On a robot's turret an open cable room has to be closed from above, yet opened again whenever the cables are changed; 400 a year are needed. From the turning axis (x forward, y left), the casting's flat rim is bounded by an arc of 221 mm radius at the rear, from y = −94 to 86, by a wing on the right out to y = −196 and forward to x = 3, and on the left by a wall through (−152, 86), (−127, 104) and (−73, 127), while a motor stands in a round well of 87.5 mm radius on the axis. The rim has M3 threads at (−207, −56), (−200, 77), (−85, −187), (−9, −187), (−9, −104), (−66, −66), (−90, −21) and (−80, 117), a 1 mm rubber sheet lies on it, a cable grommet sits in an open notch of the left wall, and spray falls from above.

The rim is flat, so a flat plate will do, and its odd outline costs nothing extra on a laser. I follow the casting's edge all round and cut the motor's well out of it, so nothing overhangs to catch a sleeve or a cable.

DC01 sheet of 2.5 mm is cheap, and the turret doesn't have to be lifted, so its weight matters little. Bare, it would rust in the spray, so it is painted all over. The thickness comes from the screws: an M3 countersink 6.7 mm wide goes 1.7 mm deep and leaves 0.8 mm of metal under the head. Sunk heads leave the top smooth.

Eight 3.4 mm holes match the threads. Over the left wall the plate runs straight across the notch and closes it, so the cables can be laid in from above with their plugs on.

The model, in build123d:

```python
"""Deck cover."""

import math
from typing import NamedTuple
from build123d import *

STOCK = 3
LEAD = 0.5
PITCH = {3: 0.5, 4: 0.7, 5: 0.8, 6: 1, 8: 1.25, 10: 1.5, 12: 1.75}
CLEAR = {3: 3.4, 4: 4.5, 5: 5.5, 6: 6.6, 8: 9, 10: 11, 12: 13.5}
SUNK_HEAD = 2.24  # ISO 10642: head diameter over thread diameter
DECK_T = 2.5
DECK_FRONT = 2
WELL_R = 87.5
BULGE_R = 222
BULGE_RIGHT = -95
BULGE_LEFT = 87
WING_Y, WING_X, WING_ROOT, WING_BOW = -196, -87, -141, (-134, -152)
DECK_LEFT = [(-152, 87), (-127, 105), (-72, 128), (-72, 54)]
DECK_SCREWS = [(-207, -56), (-200, 77), (-85, -187), (-9, -187), (-9, -104), (-66, -66), (-90, -21), (-80, 117)]


class Holes(NamedTuple):
    """Holes that go down from a plane. thread: the tapped depth; bore: (diameter, depth) of a counterbore; sink: the diameter of a countersink; fine: the pitch, if not coarse."""
    name: str
    plane: Plane
    points: list
    d: float
    depth: float
    thread: float = 0
    bore: tuple = ()
    sink: float = 0
    reamed: bool = False
    above: float = 0
    flat: bool = False
    fine: float = 0

    @property
    def pitch(self):
        return self.fine or PITCH[self.d]


class Seat(NamedTuple):
    """A round recess below a plane. cored: the hole that is there before; above: metal over the plane that goes with it."""
    name: str
    plane: Plane
    d: float
    depth: float
    cored: float = 0
    lead: float = LEAD
    above: float = 0


class Flat(NamedTuple):
    """A face that is cut down to a plane, inside an outline."""
    name: str
    plane: Plane
    outline: Sketch
    above: float = STOCK
    island: float = 0


def polar(r, angle):
    return r * math.cos(math.radians(angle)), r * math.sin(math.radians(angle))


def flipped(plane):
    return Plane(plane.origin, plane.x_dir, -plane.z_dir)


def level(z, x=0, y=0):
    return Plane((x, y, z))


def polygon(points, r=0):
    with BuildSketch() as s:
        area = sum(a[0] * b[1] - b[0] * a[1] for a, b in zip(points, [*points[1:], points[0]]))
        Polygon(*(points if area > 0 else points[::-1]), align=None)
        if r:
            fillet(s.vertices(), r)
    return s.sketch


def prism(sketch, plane, height, draft=0, mode=Mode.ADD):
    """Extrudes a sketch from a plane; draft narrows it as it goes."""
    placed = plane * sketch if height > 0 else flipped(plane) * sketch.mirror(Plane.XZ)
    way = plane.z_dir * (1 if height > 0 else -1)
    faces = [f if f.normal_at().dot(way) > 0 else -f for f in placed.faces()]
    extrude(faces, abs(height), dir=way, taper=draft, mode=mode)


def spindle(profile, plane=Plane.XY, mode=Mode.ADD):
    """Revolves an (r, z) outline about a plane's normal."""
    revolve(Plane(plane.origin, plane.x_dir, -plane.y_dir) * polygon(profile), Axis(plane.origin, plane.z_dir), mode=mode)


def machine(features):
    """Takes holes, seats and flats off the part that is being built."""
    for f in features:
        if isinstance(f, Flat):
            with BuildSketch() as s:
                add(f.outline)
                if f.island:
                    Circle(f.island / 2, mode=Mode.SUBTRACT)
            prism(s.sketch, f.plane, f.above + 1, mode=Mode.SUBTRACT)
        elif isinstance(f, Seat):
            r, top = f.d / 2, f.above + 0.01
            mouth = [(r, -f.lead), (r + f.lead, 0), (r + f.lead, top)] if f.lead else [(r, top)]
            spindle([(0, -f.depth), (r, -f.depth), *mouth, (0, top)], f.plane, Mode.SUBTRACT)
        else:
            r, top = f.d / 2, f.above + 0.01
            mouth = [(r, top)]
            if f.bore:
                mouth = [(r, -f.bore[1]), (f.bore[0] / 2, -f.bore[1]), (f.bore[0] / 2, top)]
            if f.sink:
                mouth = [(r, r - f.sink / 2), (f.sink / 2, 0), (f.sink / 2, top)]
            foot = [(r, -f.depth)]
            if f.thread and f.depth > f.thread + 3 * f.pitch:
                core = (f.d - f.pitch) / 2
                foot = [(core, -f.depth), (core, -f.thread), (r, -f.thread)]
            with BuildPart() as hole:
                spindle([(0, -f.depth), *foot, *mouth, (0, top)])
            add([f.plane.location * Pos(*p) * hole.part for p in f.points], mode=Mode.SUBTRACT)


def on_bulge(y, r=BULGE_R):
    return -math.sqrt(r * r - y * y), y


def deck_plan(inset=0, wing=True, side_y=WING_Y, front_x=DECK_FRONT):
    """The cable deck from above: the bulge to the rear, and the wing that leads round to the right."""
    r, right, left = BULGE_R - inset, BULGE_RIGHT + inset, BULGE_LEFT - inset
    root, tip = (WING_ROOT + inset, right), (WING_X + 0.4 * inset, side_y + inset)
    edge = [(x + a * inset, y + b * inset) for (x, y), (a, b) in zip(DECK_LEFT, ((0.3, -1), (0.5, -0.9), (-1, -1.4), (-1, 0)))]
    with BuildSketch() as s:
        with BuildLine():
            ThreePointArc(on_bulge(left, r), (-r, 0), on_bulge(right, r))
            if wing:
                Line(on_bulge(right, r), root)
                ThreePointArc(root, (WING_BOW[0] + 0.9 * inset, WING_BOW[1] + 0.4 * inset), tip)
                Polyline(tip, (front_x, tip[1]), (front_x, 0), *edge[::-1], on_bulge(left, r))
            else:
                Polyline(on_bulge(right, r), (-100, right), (-100, left), on_bulge(left, r))
        make_face()
    return s.sketch


def deck_cover_outline():
    with BuildSketch() as s:
        add(deck_plan(1))
        Circle(WELL_R, mode=Mode.SUBTRACT)
        add(polygon([(-40, -40), polar(WELL_R, 240), (DECK_FRONT + 5, -98), (DECK_FRONT + 5, 0)]), mode=Mode.SUBTRACT)
    return s.sketch


DECK_SINKS = Holes("screws", level(DECK_T), DECK_SCREWS, CLEAR[3], DECK_T, sink=3 * SUNK_HEAD)
outline = deck_cover_outline()
thickness = DECK_T
features = [DECK_SINKS]

with BuildPart() as p:
    prism(outline, Plane.XY, thickness)
    machine(features)

result = p.part
```
